Four of these join a robot's 1.5 mm steel housing to its frame, and each must let the housing shift by about 1 mm so that it can be lined up with the deck before it is fixed. Measured from the housing's inside face and the top of the frame's plate, the frame offers an M6 thread 20.5 mm in, for a screw with a 12 mm washer, and at the front another plate lies 33.5 mm up. If people lift the robot by its housing, one foot may take 250 N upwards; 800 are needed a year, for dry indoor use.

An angle is enough: one leg lies on the frame, the other against the housing. It is laser-cut from S235, bent once, stitch welded to the wall and powder coated with it.

The hole is 8.5 mm for an M6 screw, which gives 1.25 mm of shift every way, and the 12 mm washer still covers it. It sits 20.5 mm from the wall, where the washer lies on flat metal clear of the bend. The lower leg is 28 mm long.

Thickness follows from lifting. 250 N at the upright leg, 18.5 mm from the screw, is 4,625 N mm. Across the hole, a 32 mm wide leg of 4 mm plate takes that at 74 MPa. The upright leg reaches 26 mm, under the plate at 33.5, and spreads the pull over the thin wall.

The model, in CadQuery:

```python
"""Shell foot."""

import cadquery as cq

FOOT_W, FOOT_H, FOOT_L, FOOT_T, FOOT_HOLE_D = 32, 26, 28, 4, 8.5  # the wide hole lets the shell be set to the deck
FOOT_INSET = 20.5

foot = (
    cq.Workplane("XZ")
    .moveTo(-FOOT_L, 0)
    .lineTo(-2 * FOOT_T, 0)
    .tangentArcPoint((0, 2 * FOOT_T), relative=False)
    .lineTo(0, FOOT_H)
    .lineTo(-FOOT_T, FOOT_H)
    .lineTo(-FOOT_T, 2 * FOOT_T)
    .tangentArcPoint((-2 * FOOT_T, FOOT_T), relative=False)
    .lineTo(-FOOT_L, FOOT_T)
    .close()
    .extrude(FOOT_W / 2, both=True)
    .copyWorkplane(cq.Workplane("XY", origin=(0, 0, FOOT_T)))
    .pushPoints([(-FOOT_INSET, 0)])
    .hole(FOOT_HOLE_D)
)

result = foot
```
